A fan unit of about 130 kg hangs its wheel through a 534 mm opening in the casing's cover, which is only 4 mm sheet. Design the piece under the cover that stiffens the opening's edge and holds the unit's fixings. All of them lie on a 615 circle about the opening's centre. Six rubber mounts with M8 studs stand at 30° and every 60° from there, and three restraint posts with M8 studs at 0°, 120° and 240°. The studs reach 23 and 13 mm below the cover's top face. The wheel, 524 in diameter, must pass on its way in and out. The unit vibrates at 49 Hz. One is needed for each of 60 machines a year.

Threads in 4 mm sheet would hold poorly, and the edge of so large an opening is soft. A flat ring welded underneath cures both.

It is S235, 8 mm thick, laser cut and then tapped M8 in nine places. That gives one diameter of thread, and with the cover it makes 12 mm of steel at the edge. The posts' 13 mm studs therefore use the full thread and stand out by 1 mm.

The bore is 534, flush with the opening, so the wheel keeps 5 mm all round when it is lifted out. The outside is 650, which leaves 17.5 mm beyond the bolt circle.

The unit's 1.3 kN is about 210 N a mount, small for M8. Vibration at 49 Hz can still work a stud loose. The three posts are screwed in with thread locker; the six mounts have none yet and must get it too. The ring is coated with the casing, its threads plugged.

The model, in FreeCAD:

```python
"""Mount ring. Stiffens the cover's opening from below and takes the rubber mounts and the restraint posts; z = 0 is its underside, 12 under the cover's top face"""

import FreeCAD as App
import Part
from FreeCAD import Vector
import math

MOTOR_PLATE_D = 650
WHEEL_HOLE = 534
MOUNTS = 6
MOUNT_CIRCLE = 615
MOUNT_STUD = 8
MOUNT_RING_T = 8
RESTRAINTS = 3


def circle_of(diameter, count, start=0):
    angles = [math.radians(start + 360 * k / count) for k in range(count)]
    return [Vector(diameter / 2 * math.cos(a), diameter / 2 * math.sin(a), 0) for a in angles]


MOUNT_PLACES, RESTRAINT_PLACES = circle_of(MOUNT_CIRCLE, MOUNTS, 180 / MOUNTS), circle_of(MOUNT_CIRCLE, RESTRAINTS)


def ring(outside, bore, h):
    """A ring standing on z = 0."""
    return Part.makeCylinder(outside / 2, h).cut(Part.makeCylinder(bore / 2, h))


part = ring(MOTOR_PLATE_D, WHEEL_HOLE, MOUNT_RING_T)
holes = [Part.makeCylinder(MOUNT_STUD / 2, MOUNT_RING_T, place) for place in MOUNT_PLACES + RESTRAINT_PLACES]

result = part.cut(holes)
Part.show(result)
```
